Behind this door lie electrical controls in the end bay of a transporter, and staff open it by hand with a key. It closes a recess 593 mm wide, 250 high and 7 deep, with corners of radius 12 and a foam gasket on its ledge that is squeezed to 2 mm. The lower corner on the hinge side, at the right, is the datum. Two hinges bring M5 screws 18 mm in, at heights of 41, 73, 171 and 203 mm. A rod lock with a 22 mm barrel sits 50 mm in and 180 up; its case lies behind the door and has M5 screws at 110 and 520 mm in, 200 up. The front should be flush, the seal IP54. Production is 12 a year.

To be flush, the door may fill only what the gasket leaves of the recess: 7 less 2 is 5 mm. A flat plate of S235 in that thickness needs no folded edges to press evenly on the foam. It weighs 0.589 x 0.246 x 0.005 x 7,850 = 5.7 kg, which two small hinges carry.

The outline is 589 x 246 mm, with 2 mm of air all round and corners of radius 10 to match the recess. Six M5 threads are tapped straight into the plate: four for the hinges, and two for the lock's case, whose screws come from behind. No nuts are needed, and no lock screws can be reached from outside. A 22.3 mm hole takes the lock's barrel. All seven holes go right through, inside the gasket's 15 mm ledge, so for IP54 the screws are set in locking sealant, and a bead of sealant closes the 0.15 mm gap round the barrel. The blank is laser cut, tapped and powder coated.

CAD program (CadQuery, mm):

```python
"""Right door, seen from outside: x runs to the right from the middle of the vehicle, y up from the floor, and the front is z = 0.
The datum, the recess's lower right corner, lies at x = 815, y = 150."""

import cadquery as cq

PANEL_HOLE = 22.3  # IEC 60947-5-1 mounting hole
LID_R = 12
DOOR_U = (222, 815)
DOOR_Z = (150, 400)
DOOR_T = 5
DOOR_GAP = 2
DOOR_W, DOOR_H = DOOR_U[1] - DOOR_U[0], DOOR_Z[1] - DOOR_Z[0]
DOOR_CENTRES = [(side * sum(DOOR_U) / 2, sum(DOOR_Z) / 2) for side in (-1, 1)]
HINGE_Z = (207, 337)
LEAF_SCREWS = [(18, -16), (18, 16)]
LOCK_AT = (765, 330)
LOCK_SCREWS = [(-60, 20), (-470, 20)]


def shifted(points, centre):
    return [(centre[0] + u, centre[1] + v) for u, v in points]


def hinge_screws(side, leaf):
    """On the wall (leaf 1) or on the door (leaf -1)."""
    return [(side * (DOOR_U[1] + leaf * u), z + v) for z in HINGE_Z for u, v in LEAF_SCREWS]


side = 1

leaf = (
    cq.Workplane("XY")
    .moveTo(*DOOR_CENTRES[side > 0])
    .rect(DOOR_W - 2 * DOOR_GAP, DOOR_H - 2 * DOOR_GAP)
    .extrude(-DOOR_T)
    .edges("|Z")
    .fillet(LID_R - DOOR_GAP)
)
leaf = leaf.pushPoints(hinge_screws(side, -1)).hole(5)
leaf = leaf.pushPoints([LOCK_AT]).hole(PANEL_HOLE)
leaf = leaf.pushPoints(shifted(LOCK_SCREWS, LOCK_AT)).hole(5)

result = leaf
```
